Task: the fixed end plate of a cradle that holds two rows of battery cells under pressure. 1,000 a year, in a steel case for dry rooms.

Heights are from the case floor, widths from the centreline.
- Three frames, 201 mm high and 30 mm wide, are joined to its front at 0 and ±207 mm.
- The rows press on it at ±103.5 mm, each over a width of 170 mm, with 20,000 N when aged.
- Behind it is the case's rear wall, which meets the floor in a bend of 2 mm inner radius.
- Each row has a hold-down rail with a tongue 54 mm wide and 2 mm thick. It enters 7 mm deep at ±103.5 mm, with its underside at 207.6 mm, and pushes up with 1,260 N.

There is room for 468 mm of width and 244 mm of height.

The plate is a beam over three frames. Its largest moment is at the middle one: 0.145 × 20,000 × 207 = 600,000 N·mm. With 198.5 mm of height and 8 mm of thickness that gives 283 MPa, so the material is S355. At 6 mm it would be 504 MPa, and the plate would yield.

It is 444 mm wide, to the outer faces of the outer frames. The lower edge stays 2.5 mm off the floor, because the bend behind it would otherwise hold the plate away from the rear wall.

Two ears, 76 mm wide, rise above the frames to take the rails. Each has a slot 56 mm wide, which gives the tongue 1 mm a side. The slot's upper edge is 0.2 mm above the tongue and stops it from lifting. The 10 mm of steel over the slot sees 1,260 × 56 / 8 / (8 × 10² / 6) = 66 MPa.

All this is one flat laser-cut outline, without bends or machining.

The model, in build123d:

```python
"""Rear plate. Each rail's tongue lies under the upper edge of a slot.

x = 0 is the centreline, and y points up: the case floor is at y = -123. The plate's back lies on z = 0, its front looks toward +z.
"""

from build123d import *

DEPTH = 250
SHEET = 2
UNDER_Y = -DEPTH / 2
FLOOR_Y = UNDER_Y + SHEET
CELL_H = 204.6
PAD_SQUEEZE = 1
FLOOR_LINER_T = 1
WALL_LINER_T = 0.5
CHANNEL = 176  # takes the longest cell, 174.7, between welded and coated walls
FRAME_H = 201
FRAME_W = 30
PLATE_T = 8
PLATE_CORNER = 3
ROW_X = FRAME_W / 2 + WALL_LINER_T + CHANNEL / 2
FRAME_X = 2 * ROW_X - FRAME_W / 2
PLATE_W = 2 * (FRAME_X + FRAME_W)
REAR_PLATE_LIFT = 2.5  # off the floor, to clear the body's bend
CRADLE_TOP = FLOOR_Y + FRAME_H
CELL_Y = FLOOR_Y + FLOOR_LINER_T
RAIL_T = SHEET
RAIL_TONGUE, RAIL_SLOT_PLAY, RAIL_EAR = (54, 7), (1, 0.2), (76, 10)  # each across, then along or above
RAIL_PAD = (42, 590, 3)  # soft foam
RAIL_Y = CELL_Y + CELL_H + RAIL_PAD[2] - PAD_SQUEEZE


def spread(pitch, count, middle=0):
    """Evenly spaced values about a middle."""
    return [middle + (k - (count - 1) / 2) * pitch for k in range(count)]


ROW_XS = spread(2 * ROW_X, 2)


def end_plate(bottom, ear_wide, ear_top):
    """It has an ear for each rail; bottom and ear_top are y values."""
    standing = (Align.CENTER, Align.MIN)
    with BuildPart() as plate:
        with BuildSketch() as outline:
            with Locations((0, bottom)):
                Rectangle(PLATE_W, CRADLE_TOP - bottom, align=standing)
                with GridLocations(2 * ROW_X, 0, 2, 1):
                    Rectangle(ear_wide, ear_top - bottom, align=standing)
            fillet(outline.vertices(), PLATE_CORNER)
        extrude(amount=PLATE_T)
    return plate.part


roof = RAIL_Y + RAIL_T + RAIL_SLOT_PLAY[1]
with BuildPart() as plate:
    add(end_plate(FLOOR_Y + REAR_PLATE_LIFT, RAIL_EAR[0], roof + RAIL_EAR[1]))
    with BuildSketch():
        with Locations(*[(x, roof - PLATE_T / 2) for x in ROW_XS]):
            RectangleRounded(RAIL_TONGUE[0] + 2 * RAIL_SLOT_PLAY[0], PLATE_T, RAIL_SLOT_PLAY[0])
    extrude(amount=PLATE_T, mode=Mode.SUBTRACT)

result = plate.part
```
